An electric aircraft switches its battery power in closed boxes on the cabin floor. Design the open-topped box; a lid and cable seals exist.

- Datum: the centre of the box's underside, on a flat metal floor.
- It holds three switch units in a row at 65 mm pitch. Each is up to 56 mm wide, 68 mm deep with its socket, and 111 mm high.
- Each unit has two M5 threads in its base, 18 mm either side of its middle, across the row. Screws come from under the floor.
- Flat leads, 24 x 12 mm, leave front and back at each unit, 104 mm up. On one side, two of 14 x 7 mm pass between the units at that height. Signal leads of 5 mm enter 88 mm up.
- The lid has 5 mm ribs inside and is held by two 4.2 mm tapping screws.
- Room: 244 mm along the row, 150 mm high.
- Up to 100 V DC; passengers sit nearby.
- 40 a year.

The box must insulate and keep fingers off live terminals, so it is plastic. At 40 a year a mould does not pay, and sintered PA12 gives the bosses and windows without tools.

Plain PA12 falls short in a fire: a loose power terminal can get hot enough to light it, and it burns on beside the passengers. So the box is made of a flame-retardant PA12 for sintering, rated UL 94 V-0 at the 3 mm wall: in that test it goes out within 10 seconds once the flame is taken away. The lid lies right over the same terminals, so its designer is asked for the same grade.

Outside it is 226 x 122 x 122 mm, with 3 mm walls. The units stand on the 3 mm floor, so their tops are at 114 mm. The lid's ribs reach down to 117 mm, which leaves 3 mm.

The box has no fixings of its own. Six 5.6 mm holes in its floor let the units' M5 screws pass, and these clamp the box between the units and the metal floor.

One window in each long wall, 164 x 32 mm, takes all the leads of that side in one seal. It runs from 82 to 114 mm up, which covers both rows of leads and leaves a rim above to hold the wall together.

The two lid bosses stand at the ends of the row, merged into the walls and 7.5 mm clear of the outer units. Each has a 3.4 mm pilot hole, 14 mm deep.

The model, in CadQuery:

```python
"""Contactor case."""

import cadquery as cq

SIDES = (1, -1)  # left, right
TAPPING_PILOT = 3.4
BAY_X = (330, 395, 460)  # the three units' places across the aircraft; only their pitch and number are used here
BOX = (226, 122, 122)
BOX_WALL = 3  # flame-retardant PA12, rated V-0 at this thickness
CONTACTOR_SCREW = 18
BAY_PITCH = BAY_X[1] - BAY_X[0]
BOX_WINDOW, BOX_WINDOW_Z = (164, 32), 98
BOX_LID_SCREWS = [(k * (BOX[0] / 2 - 7), 0) for k in SIDES]


def case(size, lid_screws):
    body = (
        cq.Workplane("XY")
        .box(*size, centered=(True, True, False))
        .edges("|Z")
        .fillet(7)
        .faces(">Z")
        .shell(-BOX_WALL)
    )
    bosses = cq.Workplane("XY").pushPoints(lid_screws).circle(5.5).extrude(size[2])
    pilots = (
        cq.Workplane("XY", origin=(0, 0, size[2]))
        .pushPoints(lid_screws)
        .circle(TAPPING_PILOT / 2)
        .extrude(-14)
    )
    return body.union(bosses).cut(pilots)


window = cq.Workplane("XY", origin=(0, 0, BOX_WINDOW_Z)).box(BOX_WINDOW[0], 2 * BOX[1], BOX_WINDOW[1])
contactor_holes = (
    cq.Workplane("XY")
    .rarray(BAY_PITCH, 2 * CONTACTOR_SCREW, len(BAY_X), 2)
    .circle(2.8)
    .extrude(BOX_WALL)
)

result = case(BOX, BOX_LID_SCREWS).cut(window).cut(contactor_holes)
```
